Inside a robot's elbow, six thin leads run along the axis of the forearm's roll joint and are twisted by ±200° as it turns. A rubber-lined clip must hold the bundle exactly on that axis, where the twist begins, and this part carries the clip. The fixed wall behind it is square to the axis and has a round milled seat, 44 mm across, centred 27 mm below the axis and 9 mm to one side. Two M4 threads in it lie 34 mm below the axis, 2 and 16 mm to that same side. The clip is 15 mm wide along the axis. It needs a level face 9 mm below the axis and an M4 thread 43 mm out from the wall, 15 mm to the side. The leads pull with 10 N at most. The room is closed and dry; 400 a year.

A wall face and a level face at right angles make an L, so one laser-cut blank with one bend does the job. It is 2 mm steel DC01, zinc plated.

The level leg's upper face lies 9 mm under the axis and reaches 50.5 mm from the wall, just as far as the clip's outer edge. The other leg goes down 32 mm to take the two M4 screws. Both are 26 mm wide, centred 9 mm off the axis like the seat, and that width covers both wall screws and the clip's screw.

Ten newtons at 43 mm bend the leg with 430 N mm, which gives about 25 MPa in a 26 x 2 mm section. Two millimetres is too thin for a good M4 thread, so a 5.4 mm hole takes a self-clinching nut from below. The clip's screw then goes in from above with no spanner behind it.

The model, in build123d:

```python
"""Twist bracket. Reaches back from the wall, toward -x, under the forearm's roll axis.
That axis runs along x at y = 0, z = 140; the wall's seat lies at x = 73, and the screws lie to the +y side of the axis."""

import math
from typing import NamedTuple
from build123d import *

class Holes(NamedTuple):
    """Like holes in a face whose z points out of the metal. kind: drill, tap, ream or sink (flat bottom). over: metal above the face. fine: the pitch of a fine thread."""
    face: Plane
    spots: list
    kind: str
    d: float
    depth: float
    over: float = 0
    fine: float = 0


class Clip(NamedTuple):
    """A rubber-lined P-clip. reach: from its axis to its screw."""
    bore: float
    band: float
    width: float
    reach: float
    screw: int

    @property
    def r(self):
        return self.bore / 2 + self.band


X, Y, Z = Vector(1, 0, 0), Vector(0, 1, 0), Vector(0, 0, 1)


def facing(origin, out, along=None):
    return Plane(origin, x_dir=along or (Y if abs(Vector(out).X) > 0.9 else X), z_dir=out)


PITCH = {3: 0.5, 4: 0.7, 5: 0.8, 6: 1, 8: 1.25, 10: 1.5, 12: 1.5, 14: 2, 16: 2}  # M12 is the fine thread of a cable gland
TAP_DRILL = {3: 2.5, 4: 3.3, 5: 4.2, 6: 5, 8: 6.8, 10: 8.5, 12: 10.5, 14: 12}
CLEAR = {3: 3.4, 4: 4.5, 5: 5.5, 6: 6.6, 8: 9, 10: 11, 14: 15.5, 16: 18}
CLINCH = {4: (5.4, 7.9), 5: (6.4, 8.7)}  # self-clinching nuts: shank and body
STOCK, SPOT_STOCK = 3, 2  # on the machined faces of castings, and on their spot faces
TWIST_CLIP = Clip(14, 2, 15, 15, 4)
ELBOW_OFFSET = 140
SHEET = 2
BULKHEAD = (74, 89)
TWIST_CLIP_AT = facing((30, TWIST_CLIP.reach, ELBOW_OFFSET - TWIST_CLIP.r), Z, Y)
TWIST_SEAT = Holes(facing((BULKHEAD[0] - STOCK + SPOT_STOCK, 9, 113), -X, -Y), [(0, 0)], "sink", 44, 0, STOCK + 1)
TWIST_TAPS = Holes(TWIST_SEAT.face, [(7, -7), (-7, -7)], "tap", 4, 9.5)
TWIST_BRACKET, TWIST_HOLE = (26, 99), Holes(TWIST_CLIP_AT, [(0, 0)], "drill", CLINCH[4][0], SHEET + 1)  # width, lower edge


def revolved(points, radius=0):
    """A solid about z from its half section (r, z); radius rounds the corners that lie off the axis."""
    with BuildPart() as solid:
        with BuildSketch(Plane.XZ) as section:
            with BuildLine():
                Polyline(*dict.fromkeys(points), close=True)
            make_face()
            if radius:
                fillet(section.vertices().filter_by(lambda v: v.X > 0.01), radius)
        revolve(axis=Axis.Z)
    return solid.part


def pitch(h):
    return h.fine or PITCH.get(h.d, 0)


def drill_depth(h):
    """How deep the drill's full diameter goes."""
    return h.depth + {"tap": 3 * pitch(h), "ream": 1}.get(h.kind, 0)


def drill_size(h):
    if h.kind == "tap":
        return h.d - h.fine if h.fine else TAP_DRILL[h.d]
    return round(h.d - 0.2, 1) if h.kind == "ream" else h.d


def point_length(d):
    return d / 2 * math.tan(math.radians(20))


def drill(*sets):
    for h in sets:
        r, core, deep = h.d / 2, drill_size(h) / 2, drill_depth(h)
        section = [(0, h.over), (r, h.over), (r, -h.depth)] + ([(core, -h.depth), (core, -deep)] if deep > h.depth else [])
        tool = revolved(section + [(0, -deep - (0 if h.kind == "sink" else point_length(2 * core)))])
        with Locations(*[h.face.location * Pos(x, y) for x, y in h.spots]):
            add(tool, mode=Mode.SUBTRACT)


def strip(points, thick, radius):
    """The section of bent sheet round its middle line; radius is the inner one."""
    points = [Vector(p) for p in points]
    lefts = [Z.cross(b - a).normalized() for a, b in zip(points, points[1:])]
    knees = list(zip(lefts, lefts[1:]))
    mitres = [lefts[0], *[(m + n) / (1 + m.dot(n)) for m, n in knees], lefts[-1]]
    with BuildSketch() as section:
        with BuildLine():
            for side in (1, -1):
                FilletPolyline(*[p + m * (side * thick / 2) for p, m in zip(points, mitres)], radius=[radius + thick * (m.cross(n).Z * side < 0) for m, n in knees])
            for end in (0, 1):
                Line(*[points[-end] + mitres[-end] * (side * thick / 2) for side in (1, -1)])
        make_face()
    return section.sketch.face()


(x, y, _), (width, low), top = TWIST_SEAT.face.origin, TWIST_BRACKET, TWIST_CLIP_AT.origin.Z - SHEET / 2
with BuildPart() as bracket:
    section = strip([(x - SHEET / 2, low), (x - SHEET / 2, top), (TWIST_CLIP_AT.origin.X - TWIST_CLIP.width / 2, top)], SHEET, SHEET)
    extrude(Plane.XZ.offset(-y) * section, width / 2, both=True)
    drill(Holes(TWIST_TAPS.face.offset(SHEET), TWIST_TAPS.spots, "drill", CLEAR[4], SHEET), TWIST_HOLE)

result = bracket.part
```
